We want a bracket that joins a 110 g inspection camera to the motor that tilts it, under a drone.

Origin on the tilt axis, x towards the motor, y to the rear. The motor's flat rotor face is at x = 11.5, with two M3 threads at z = ±9.5 and a camera lead coming out at its centre. The camera fills x = −48 to 6.5, y = ±15 and z = ±31. Its flat back has M3 threads at x = −30 and −10, on z = 0. A motion sensor, 12 mm wide in x and 14 in z, has to be taped behind the camera and move with it.

Everything turns together, inside a fixed arm that stands 37 mm behind the axis. The whole gimbal, about 350 g, hangs under the drone on four soft balls of 0.5 N/mm each. Landings reach 10 g. In the hover the propellers' blades pass at up to 60 Hz, and the picture must not shake with them. It flies in rain. 150 a year.

Two flat faces at right angles ask for a bent angle. I cut it from 2.5 mm 5052, which bends at a radius of one thickness, and make it 28 mm wide, like the motor.

One leg lies on the rotor, from x = 9 to 11.5. That leaves 2.5 mm to the camera, room for M3 button heads, which are 1.65 mm high; cap heads, at 3 mm, would foul it. It has their two holes and an 8 mm hole for the lead. The inner bend ends just where the camera's back begins, so the camera lies flat.

The other leg runs behind the camera to x = −38, past both screws. Between their heads the 12 mm sensor fits on its back. The bracket's corners sweep a radius of 22 mm, well inside the arm's 37.

At 10 g the camera bends it with 11 N × 30 mm, about 11 MPa. The rear leg gives over 30 mm, and the leg on the rotor over the 16 mm from its screws to the bend. Together they have a stiffness of about 110 N/mm, on which 110 g would swing at about 160 Hz. The camera also turns about its own middle, which brings that down to about 120 Hz. That clears the blades' 60, but their second harmonic, at up to 120 Hz, can fall on it. The soft balls hold that back: the gimbal bounces on them at about 12 Hz, so they pass only about a hundredth of a shake at 120. The bracket may magnify that some fifty times, so the picture has to be watched in a hover at full load before the series.

The model, in build123d:

```python
"""Camera cradle."""

from build123d import *

M3_CLEAR = 3.4
CAMERA_SIZE = (30, 62)
CAMERA_SCREWS = (-30, -10)
CRADLE_X, CRADLE_T, CRADLE_W, CRADLE_END = 9, 2.5, 28, -38
GIMBAL_PITCH = 19
GIMBAL_WAY = 8

back = CAMERA_SIZE[0] / 2
with BuildPart() as cradle:
    with BuildSketch() as angle:
        Polygon((CRADLE_X, -CRADLE_W / 2), (CRADLE_X + CRADLE_T, -CRADLE_W / 2), (CRADLE_X + CRADLE_T, back + CRADLE_T), (CRADLE_END, back + CRADLE_T),
                (CRADLE_END, back), (CRADLE_X, back), align=None)
        for corner, radius in (((CRADLE_X, back), CRADLE_T), ((CRADLE_X + CRADLE_T, back + CRADLE_T), 2 * CRADLE_T)):
            fillet(angle.vertices().sort_by_distance(corner)[0], radius)
    extrude(amount=CRADLE_W / 2, both=True)
    with BuildSketch(Plane.YZ.offset(CRADLE_X)):
        Circle(GIMBAL_WAY / 2)
        with GridLocations(0, GIMBAL_PITCH, 1, 2):
            Circle(M3_CLEAR / 2)
    extrude(amount=CRADLE_T, mode=Mode.SUBTRACT)
    with Locations(*[Location((x, back, 0), (90, 0, 0)) for x in CAMERA_SCREWS]):
        Cylinder(M3_CLEAR / 2, 4 * CRADLE_T, mode=Mode.SUBTRACT)

result = cradle.part
```
